People walk and roll racks on this piece, the finish of a raised floor panel in a computer room. It is fixed on a flat, coated steel sheet, which is the datum for heights.

Four plastic edge strips are already in place around it. Their inner faces stand 589.6 mm apart and are 1.5 mm high, and the surface must come flush with them. From the foot of each strip a tongue, 2 mm wide and 0.5 mm high, runs inward along the sheet. The finish has to hold these tongues down.

A rack foot 25 mm square presses with 4,450 N. The panel weighs under 20 kg and is lifted by a suction cup on this surface. Static must drain slowly: 1 megohm to 10 gigaohms from the surface down to the floor's supports. We need 300,000 a year.

Anti-static phenolic laminate is hard enough for rack feet, smooth enough for a suction cup and can be bought with the resistance the floor needs. The complete path is still to be measured on a finished panel.

It is 1.5 mm thick to finish flush, and 589.4 mm square, so 0.1 mm is left to each edge strip.

The underside is rebated all round, 2 mm wide and 0.6 mm high. That clears the 0.5 mm tongues by 0.1 mm for glue, and leaves a 0.9 mm lip that traps them. The lower face is therefore 585.4 square.

Both cuts are straight runs for a router with the sheet held on a vacuum table. Conductive glue joins it to the steel, since ordinary glue could insulate it.

The model, in CadQuery:

```python
"""Covering."""

import cadquery as cq

GRID = 600
PANEL_W = GRID - 0.4  # over the trims, which are glued on in a sizing frame; leaves a joint to the next panel
COVER_T = 1.5
TRIM_W = 5
TONGUE_W = 2
TONGUE_T = 0.5
GLUE = 0.1
COVER = PANEL_W - 2 * (TRIM_W + GLUE)
REBATE_H = TONGUE_T + GLUE

covering = (
    cq.Workplane("XY")
    .rect(COVER - 2 * TONGUE_W, COVER - 2 * TONGUE_W)
    .extrude(REBATE_H)
    .union(
        cq.Workplane("XY", origin=(0, 0, REBATE_H))
        .rect(COVER, COVER)
        .extrude(COVER_T - REBATE_H)
    )
)

result = covering
```
